Squeezing a long bar on the side of an electric fly swatter's handle makes the grid live, and it should answer wherever the fingers fall. The bar works through a round-ended opening, 69.4 x 5.9 mm, in a 2 mm wall that splits along the opening's long centre line. Inward from the wall's inner face, a 1.6 N switch has its button 3.6 mm deep at mid-length and is pressed by a rubber pad 3 x 4 x 2 mm stuck to the bar; stop ribs stand 2.3 mm deep, 6 mm to either side of the middle, and two springs, 2.7 mm across and 3.8 long at rest, sit on posts 2.5 mm deep, 20 mm to either side. Travel is 0.8 mm, and 100,000 bars are needed a year.

A bar that fills the opening, 69 x 5.5 mm, gives the fingers its whole length to press. It stands 0.9 mm proud of the handle, so it is still 0.1 mm proud after its 0.8 mm of travel.

A flange 7.5 x 73 mm behind the wall keeps it in. The flange's back lies 1.5 mm inside the wall: that puts the pad 0.1 mm from the button and the stop ribs 0.8 mm away. The ribs take a hard squeeze.

Two blind pockets, 2.9 mm wide and 2.8 deep, hold the springs, which return the bar evenly from both sides of the switch.

It is moulded in ABS with a straight pull. A solid bar would sink on its visible face, so it is cored from behind to leave a 1.6 mm roof and 1.4 mm sides. Only the pocket walls and a rib behind the pad stay solid. A seat as long as the pad would be a lump 4 mm long and 4.4 mm deep, which would sink the face at mid-length. So the cores beside it leave a rib 1.4 mm thick, like the pocket walls; it still backs the pad behind the button. The gate is on the hidden flange.

The model, in CadQuery:

```python
"""Trigger. z points out of the handle, from the back of the flange."""

from math import radians, tan
import cadquery as cq

DRAFT, RIB_DRAFT = 1, 0.5
PLAY = 0.2
TRIGGER_L = 69
TRIGGER_W = 5.5
CONTROL_X = 18.4  # the bar's face; each X is from the handle's middle plane, with the wall's inner face at 15.5
FLANGE_X, FLANGE_T, FLANGE_W = 14, 1.3, 7.5  # its flange behind the wall
RETURN_SPRING = dict(d=2.7, wire=0.3, coils=4, length=3.8, free=4.5)
RETURN_PITCH = 40
POST_X = 13

face, pocket, wall = CONTROL_X - FLANGE_X, RETURN_SPRING["d"] + PLAY, 1.4

trigger = (
    cq.Workplane("XY")
    .slot2D(TRIGGER_L, TRIGGER_W, 90)
    .extrude(face, taper=DRAFT)
    .faces(">Z")
    .edges()
    .fillet(1)
)
flange = (
    cq.Workplane("XY")
    .rect(FLANGE_W, TRIGGER_L + 4)
    .extrude(FLANGE_T + 0.05)
    .edges("|Z")
    .fillet(2)
)
trigger = trigger.union(flange)

# cored, but for the walls of the springs' pockets and a rib behind the rubber pad;
# the pad takes the rest of the travel, so the switch bears 7 N at most
for start, end in (
    (wall, RETURN_PITCH - pocket - 2 * wall),
    (RETURN_PITCH + pocket + 2 * wall, TRIGGER_L - 2 * wall),
):
    core = (
        cq.Workplane("XY")
        .rarray(1, (start + end) / 2, 1, 2)
        .slot2D((end - start) / 2, TRIGGER_W - 2 * wall, 90)
        .extrude(face - 1.6, taper=DRAFT)
    )
    trigger = trigger.cut(core)

pocket_depth = POST_X + RETURN_SPRING["length"] - FLANGE_X
pockets = (
    cq.Workplane("XY")
    .rarray(1, RETURN_PITCH, 1, 2)
    .circle(pocket / 2 + pocket_depth * tan(radians(RIB_DRAFT)))
    .extrude(pocket_depth, taper=RIB_DRAFT)
)

result = trigger.cut(pockets)
```
